- Forms the hub of a steel arm that swings on a fixed pin in a robot's wheel suspension.
- The arm is a 12.7 mm plate with a 30.2 mm hole; the hub sits in it, centred on the plate.
- The arm swings between two welded cheeks, 50 mm apart. About 1 mm of end play is wanted.
- Two plain bushes, 18 mm outside, 16 mm inside and 20 mm long, are pressed in, one from each end.
- Load: 2.0 kN across the pin, with a tilting moment of 45 N·m because the wheel stands beside the arm.
- Motion: 2° each way, on every floor joint.
- The arm is powder coated after it is joined to the hub.
- 4,000 a year.

A 12.7 mm plate alone is too narrow to resist the tilting moment, so the hub spreads the bushes as far as the cheeks allow. It is 49 mm long, which leaves the 1 mm of play, and the bushes' centres lie 29 mm apart. The moment then adds 45 / 0.029 = 1.55 kN to the 1.0 kN on one bush: 2.55 kN on 16 × 20 mm, or 8 MPa, low for a lined bush.

The piece is turned and drilled from S235 bar, which welds to the plate without preheating. Its 30 mm outside drops into the arm's hole, and the 6 mm wall keeps its shape under the weld.

Welding still pulls the bore slightly, so it is first drilled to 17.5 mm, and the 18 mm seat that the model shows is reamed afterwards. The bore is plugged while the arm is powder coated, because a coated seat would not take the bushes. Chamfers of 0.8 mm lead the bushes in.

The model, in CadQuery:

```python
"""Arm boss."""

import cadquery as cq

CHEEK_PLAY = 1  # end play of what goes between or through two welded cheeks
SWING_GAP = 50
BOSS_D = 30
BOSS_L = SWING_GAP - CHEEK_PLAY
BUSH_D = 18
EDGE = 0.8

result = (
    cq.Workplane("XY", origin=(0, 0, -BOSS_L / 2))
    .circle(BOSS_D / 2)
    .circle(BUSH_D / 2)
    .extrude(BOSS_L)
    .faces("<Z or >Z")
    .edges()
    .chamfer(EDGE)
)
```
